On each side of a delivery drone one leg stands on one skid. This fitting joins them. Datum: the skid's axis, with z up the leg.

- Skid: a 15 mm tube that passes through unbroken, at right angles to the leg.
- Leg: a 22 mm tube, cut square, ending at z = 9. A 3.2 mm hole crosses it at z = 22, parallel to the skid.
- The skid's axis runs 13 mm above the floor, and the leg leans 21° sideways. The fitting must not touch the ground.
- Worst landing: 126 N upward on one skid end, 295 mm from the leg.
- Neither tube may turn or pull out in the fitting.
- Outdoors, in grass and grit. 40 a year.

The landing load twists this joint with 126 × 0.295 = 37 N m, so both tubes need length to hold on to. The skid gets a bore 40 mm long, and the leg a socket 21 mm deep. The socket sees a couple of roughly 2.7 kN, which calls for a drop test before release.

Both bores are 0.1 mm over the tube, for epoxy. An M3 bolt also crosses the leg, with a flat 7 mm seat at each side for head and nut, so the leg stays in if the glue fails.

The sleeve is 27 mm across, with a wall of 2.4 mm. Round the skid the section shrinks to a 9.5 mm radius, which leaves 3.5 mm to the floor; straight flanks join the two. Between socket and skid, 1.4 mm of metal remains.

It is milled from 6061: sleeve and socket from above, then profile, skid bore, bolt hole and one bolt seat from one end, and last the other seat from the other end.

CAD program (CadQuery, mm):

```python
"""Skid tee."""

from math import atan2, cos, sin, sqrt
import cadquery as cq

M3_CLEAR = 3.2
GLUE_GAP = 0.1
LEAD_IN = 0.4
TUBE_D = 22
SKID_D = 15
LEG_FOOT = 9
TEE_D, TEE_H, TEE_CROSS, TEE_BOLT_Z, TEE_FLATS, TEE_SPOT = 27, 30, (19, 40), 22, 26, 7


def tee_section():
    """Round the skid, widening to the leg's sleeve."""
    r, x = TEE_CROSS[0] / 2, TEE_D / 2
    angle = atan2(LEG_FOOT, x) - atan2(sqrt(x**2 + LEG_FOOT**2 - r**2), r)
    touch = (r * cos(angle), r * sin(angle))
    return (
        cq.Workplane("XZ")
        .moveTo(*touch)
        .lineTo(x, LEG_FOOT)
        .lineTo(-x, LEG_FOOT)
        .lineTo(-touch[0], touch[1])
        .threePointArc((0, -r), touch)
        .close()
    )


def make_skid_tee():
    length = TEE_CROSS[1]
    sleeve = cq.Workplane("XY", origin=(0, 0, LEG_FOOT)).circle(TEE_D / 2).extrude(TEE_H - LEG_FOOT)
    tube = (
        cq.Workplane("XY", origin=(0, 0, LEG_FOOT))
        .circle((TUBE_D + GLUE_GAP) / 2)
        .extrude(TEE_H - LEG_FOOT)
    )
    skid = cq.Workplane("XZ").circle((SKID_D + GLUE_GAP) / 2).extrude(length / 2, both=True)
    bore = cq.selectors.RadiusNthSelector(0)
    part = (
        tee_section()
        .extrude(length / 2, both=True)
        .union(sleeve)
        .cut(tube)
        .cut(skid)
        .faces(">Z").edges(bore).chamfer(LEAD_IN)
        .faces(">Y").edges(bore).chamfer(LEAD_IN)
    )

    bolt = cq.Workplane("XZ", origin=(0, 0, TEE_BOLT_Z))
    seat = bolt.workplane(offset=TEE_FLATS / 2).circle(TEE_SPOT / 2).extrude((TEE_D - TEE_FLATS) / 2)
    bolt_hole = bolt.circle(M3_CLEAR / 2).extrude(TEE_D / 2, both=True)
    return part.cut(seat).cut(seat.mirror("XZ")).cut(bolt_hole)


result = make_skid_tee()
```
